First phalanx of a powered prosthetic finger; it turns 90° at the knuckle. Datum: knuckle axis; y toward the back of the hand, z toward the tip.

- Knuckle pin 2.5 × 12 in a fixed bronze wheel 5.4 wide.
- Knuckle stops: open, the finger leans 20° toward the palm and its tail lies on the base, 5.4 below the axis; closed, the fork's nose meets the wheel's foot, 2.5 below it.
- Gearmotor 10 × 38.5: axis y 13.3, face z 7.5, pilot 4, two M1.4 threads 7.6 apart.
- Coaxial worm, 9.8 across, centred at z 0, in two bushes 5 × 2.5; removable.
- Fingertip: 2.5 pin at y 11, z 48, cheeks 12 apart; a stop when straight. It turns 98°, and its 1.6 cord pin, 5.5 from the joint's axis, must clear the head.
- Two 0.6 cords, palm side of the motor, over cross pins: 2.5 at y 6.75, z 11; 1.0 at y 6.3, z 40.8, with a roller 2.4 × 5.
- Tip's return spring: 1.0 pin at y 13.5, z 51.6.
- Each side: 2.0 contact pin at y 6.4, z 0, with a motor lead; the fixed tracks they run on are 11.3 apart.
- Cover: 13.8 wide inside.
- 196 N backward at z 15; 336 N on the worm.
- Light; 600 a year.

Worm and wheel mesh only if motor axis and knuckle pin keep their 13.3 mm, so tube, fork, upper bush seat and cap thread are one piece, milled from 7075 aluminium and anodised.

A 3.1 mm bulkhead separates worm and motor. It takes the pilot, the two face screws and the upper bush. The tail is open and threaded M11 × 0.5 for a cap with the lower bush, so the worm comes out that way. The tail is 13 wide, which leaves 1.0 mm on either side of the thread; the wall beside the motor is at least 1.2, and 0.75 in the narrow head. It is thinner in two places: 0.9 in front of the cords, and 0.25 at one spot under each lead channel, where the cords' bore comes near.

The fork's slot is 5.5 wide for the 5.4 wheel. Worm thrust, tooth separation (122 N) and the load make about 460 N on the pin, or 28 MPa in its two seats. One seat is 2.52 and the other 2.48, so the pin slips in and then presses tight.

A second, offset bore opens 1.6 mm in front of the motor for the cords. The head is 11.8 wide, and a shoulder on it stops the straight tip.

CAD program (build123d, mm):

```python
"""Long housing."""

import math
from build123d import *

ADD, CUT, KEEP = Mode.ADD, Mode.SUBTRACT, Mode.INTERSECT
LEAN = 20  # of an open digit on its base
FINGER_RANGE = 90
THUMB_RANGE = 75
MODULE = 0.7
TEETH = 25
SHIFT = 0.5
WORM_D = 8.4
AXIS_Y = MODULE * (TEETH / 2 + SHIFT) + WORM_D / 2  # knuckle pin to motor axis
PIN_D = 2.5
SLIP, TIGHT = 0.02, 0.02  # a joint's pin goes in dry: it slips through the near wall and is pressed into the far one
BOND = 0.02  # play of a seat that is filled with retaining compound
NOSE_STOP = -3.4
FOOT_TOP = -2.5
LEAD_IN = 0.3  # chamfer on fitted bores
CONTACT_R = 6.4
CONTACT_D = 2
LONG = 48
TAIL, CAP_THREAD, FINE = -8.4, 11, 0.5  # end cap M11 x 0.5
THRUST_Z = 3.5
END_PLAY = 0.02
SLEEVE_D, SLEEVE_L = 5, 2.5  # the worm's bronze bushes
SLEEVE_SEAT, BULKHEAD, SEAT = THRUST_Z + END_PLAY + SLEEVE_L, 4.4, 7.5
BORE_D = 10.3
NOSE_D = 4
NOSE_PLAY = 0.02
FACE_SCREW_X = 3.8
FACE_SCREW = (1.4, 5)
CAP_FLANGE = -6.3
GROOVE_D, GROOVE_Y = 9.525, 11.45  # way for tendon and leads in front of the motor, 3/8 inch
GUIDE_AT = (6.75, 11)
GUIDE_D = 2.5
WAY_AT, WAY_D, WAY_W, WAY_DEPTH = (8.6, 8.9), 1.2, 1.8, 0.8  # the leads cross each lug and lie in its outer face, clear of the wheel
LUG_W, BARREL_R, BARREL_W = 10.8, 2.3, 13.2
SLOT_W, SLOT_FLOOR, SLOT_END, SLOT_R = 5.5, 9.2, 11.1, 1.3
JOINT_Y, HEAD_W, HEAD_FROM, HEAD_R, SHOULDER = 11, 11.8, -6.5, 4.5, 1  # middle joint; heights count from its axis
PIVOT_D = 2.5
ROLLER_AT = (-4.7, -7.2)
ROLLER_L = 5
WINDOW_W, WINDOW_FLOOR, SPRING_SLOT = 7, 10, 3.6
SMALL_PIN = 1
SMALL_HOLE = 1.05
SPRING_FOOT = (2.5, 3.6)
NOTCH_R, NOTCH_ANGLE = 1.65, 128  # room for the tendon pin when the tip is closed
THUMB_TUBE = 46
THUMB_LUG = 14.7


def block(x0, x1, y0, y1, z0, z1, mode=ADD):
    with Locations(((x0 + x1) / 2, (y0 + y1) / 2, (z0 + z1) / 2)):
        Box(abs(x1 - x0), abs(y1 - y0), abs(z1 - z0), mode=mode)


def rod(d, start, end, mode=ADD, end_d=None):
    """A cylinder, or a cone that ends at end_d."""
    way = Vector(end) - Vector(start)
    with Locations(Plane(Vector(start) + way / 2, z_dir=way).location):
        Cylinder(d / 2, way.length, mode=mode) if end_d is None else Cone(d / 2, end_d / 2, way.length, mode=mode)


def cross_hole(d, y, z, half=10):
    rod(d, (-half, y, z), (half, y, z), CUT)


def lead_in(d, at, way):
    rod(d + 2 * LEAD_IN, at, Vector(at) + Vector(way) * (LEAD_IN + 0.1), CUT, d - 0.2)


def outline(plane, points):
    """A polygon; a point's third number rounds that corner."""
    with BuildSketch(plane) as sketch:
        with BuildLine():
            Polyline(*[p[:2] for p in points], close=True)
        make_face()
        for x, y, r in (p for p in points if len(p) == 3):
            fillet(sketch.vertices().sort_by_distance((x, y, 0))[0], r)
    return sketch.sketch


def panel(plane, x0, x1, y0, y1, r, r1=None):
    """A rectangle with round corners: r at y0, r1 at y1."""
    r1 = r if r1 is None else r1
    return outline(plane, [(x, y, k) if k else (x, y) for x, y, k in ((x0, y0, r), (x1, y0, r), (x1, y1, r1), (x0, y1, r1))])


def level(z):
    return Plane.XY.offset(z)


def facing(y):
    """The x-z plane at y; it looks toward the palm side."""
    return Plane.XZ.offset(-y)


def polar(r, angle):
    return r * math.cos(math.radians(angle)), r * math.sin(math.radians(angle))


def tube_rows(length):
    """z, width, front, back, corner radius in front, corner radius behind."""
    tail = (13, AXIS_Y - 6.5, AXIS_Y + 6.5, 6.3, 6.3)
    if length == THUMB_TUBE:
        return [(TAIL, *tail), (-BARREL_R, *tail), (9, 12.8, AXIS_Y - 6.4, AXIS_Y + 6.4, 6.3, 6.3), (length, 12.1, AXIS_Y - 6.05, AXIS_Y + 6.05, 5.95, 5.95)]
    head = (13.8, 5.2, 20, 3, 6.4)
    return [(TAIL, *tail), (-BARREL_R, *tail), (13, 12.7, 5.8, 19.8, 6.2, 6.2), (length - 14.5, 13.5, 5.4, 20, 6.2, 6.4), (length - 9, *head), (length + 6, *head)]


def lug_outline(thumb):
    front = [(0.9, 10.6), (1.4, THUMB_LUG, 3), (10.5, THUMB_LUG)] if thumb else [(3.7, 11.9, 1), (10.5, 14.6)]
    nose = Vector(NOSE_STOP, FOOT_TOP + 0.02).rotate(Axis.Z, -LEAN - (THUMB_RANGE if thumb else FINGER_RANGE))
    tangent = polar(BARREL_R, math.degrees(math.atan2(nose.Y, nose.X) + math.acos(BARREL_R / nose.length)))
    with BuildSketch(Plane.YZ) as lug:
        with BuildLine():
            Polyline(tangent, nose, *[p[:2] for p in front], (10.5, -BARREL_R), (0, -BARREL_R))
            ThreePointArc((0, -BARREL_R), polar(BARREL_R, 225), tangent)
        make_face()
        for y, z, r in (p for p in front if len(p) == 3):
            fillet(lug.vertices().sort_by_distance((y, z, 0))[0], r)
    return lug.sketch


def head_outline(length):
    """The housing from the side: its head clears the tendon pin and stops the open tip on a shoulder."""
    at = lambda y, z: (JOINT_Y + y, length + z)
    round_joint = lambda r, angle: at(*polar(r, 90 + angle))
    notch = Vector(round_joint(HEAD_R + NOTCH_R, NOTCH_ANGLE))
    with BuildSketch(Plane.YZ) as side:
        with BuildLine():
            Polyline((notch.X, notch.Y - NOTCH_R), (-3, notch.Y - NOTCH_R), (-3, TAIL), (21, TAIL), (21, length + SHOULDER), at(4.9, SHOULDER), at(3.6, 5.3),
                     round_joint(HEAD_R, 12))
            ThreePointArc(round_joint(HEAD_R, 12), round_joint(HEAD_R, 70), round_joint(HEAD_R, NOTCH_ANGLE))
            ThreePointArc(round_joint(HEAD_R, NOTCH_ANGLE), notch + Vector(polar(NOTCH_R, -30)), (notch.X, notch.Y - NOTCH_R))
        make_face()
        for corner, r in ((at(4.9, SHOULDER), 1.65), (at(3.6, 5.3), 1.5)):
            fillet(side.vertices().sort_by_distance((*corner, 0))[0], r)
    return side.sketch


def fork_slot(plane, over):
    return panel(plane, -SLOT_W / 2, SLOT_W / 2, TAIL - over, SLOT_END, 0, SLOT_R)


def lead_way(plane):
    """The channel in a lug's outer face, from the leads' cross hole to the contact pin."""
    with BuildSketch(plane) as way:
        with BuildLine(mode=Mode.PRIVATE):
            run = Line(WAY_AT, (CONTACT_R, 0))
        SlotArc(run, WAY_W)
    return way.sketch


def pin_seat(d, y, z, half, side):
    """For a pin that comes in from this side."""
    cross_hole(d - TIGHT, y, z)
    rod(d + SLIP, (0, y, z), (side * half, y, z), CUT)
    for s in (-1, 1):
        lead_in(d + SLIP, (s * half, y, z), (-s, 0, 0))


def drive_end(length):
    """Tube, fork and worm chamber, which all five digits share."""
    loft([panel(level(z), -w / 2, w / 2, front, back, r, r1) for z, w, front, back, r, r1 in tube_rows(length)], ruled=True)
    extrude(lug_outline(length == THUMB_TUBE), LUG_W / 2, both=True)
    rod(2 * BARREL_R - 0.2, (-BARREL_W / 2, 0, 0), (BARREL_W / 2, 0, 0))
    extrude(outline(Plane.YZ, [(19.1, TAIL), (20.1, TAIL), (20.1, TAIL + 1)]), 7, both=True, mode=CUT)  # clears the hood
    extrude(fork_slot(facing(SLOT_FLOOR), 1), 14, dir=(0, -1, 0), mode=CUT)
    for d, z0, z1 in ((CAP_THREAD, TAIL, CAP_FLANGE + 0.7), (CAP_THREAD - FINE, TAIL, BULKHEAD), (SLEEVE_D + BOND, BULKHEAD, SLEEVE_SEAT),
                      (NOSE_D + NOSE_PLAY, SLEEVE_SEAT, SEAT), (BORE_D, SEAT, length + 7)):
        rod(d, (0, AXIS_Y, z0), (0, AXIS_Y, z1), CUT)
    pin_seat(PIN_D, 0, 0, BARREL_W / 2, 1)
    cross_hole(CONTACT_D + 0.05, CONTACT_R, 0)
    cross_hole(WAY_D, *WAY_AT)
    for s in (-1, 1):
        rod(FACE_SCREW[0] + 0.1, (s * FACE_SCREW_X, AXIS_Y, BULKHEAD), (s * FACE_SCREW_X, AXIS_Y, SEAT), CUT)
        extrude(lead_way(Plane.YZ.offset(s * (LUG_W / 2 - WAY_DEPTH))), 2, dir=(s, 0, 0), mode=CUT)


def head_windows(plane, length):
    """Windows of the roller, the motor's end and the spring."""
    roller, spring = ROLLER_L / 2 + 0.15, SPRING_SLOT / 2
    right = [(roller, ROLLER_AT[1] - 2.3, 1.25), (roller, -6.2), (WINDOW_W / 2, -5.35, 1.25), (WINDOW_W / 2, -0.2, 1.25), (spring, -0.2), (spring, 8, 1.25)]
    return outline(plane, [(x, length + z, *r) for x, z, *r in right] + [(-x, length + z, *r) for x, z, *r in reversed(right)])


length = LONG

roller_y, roller_z = JOINT_Y + ROLLER_AT[0], length + ROLLER_AT[1]
with BuildPart() as housing:
    drive_end(length)
    extrude(head_outline(length), 8, both=True, mode=KEEP)
    for s in (-1, 1):  # the head lies between the tip's cheeks
        block(s * HEAD_W / 2, s * 8, 0, 22, length + HEAD_FROM, length + 7, CUT)
    rod(GROOVE_D, (0, GROOVE_Y, SEAT), (0, GROOVE_Y, length + 7), CUT)
    extrude(head_windows(facing(WINDOW_FLOOR), length), 6, dir=(0, -1, 0), mode=CUT)
    pin_seat(PIVOT_D, JOINT_Y, length, HEAD_W / 2, -1)
    cross_hole(GUIDE_D + BOND, *GUIDE_AT)
    cross_hole(SMALL_PIN, roller_y, roller_z)  # a coiled pin springs tight in it
    cross_hole(SMALL_HOLE, JOINT_Y + SPRING_FOOT[0], length + SPRING_FOOT[1])

result = housing.part
```
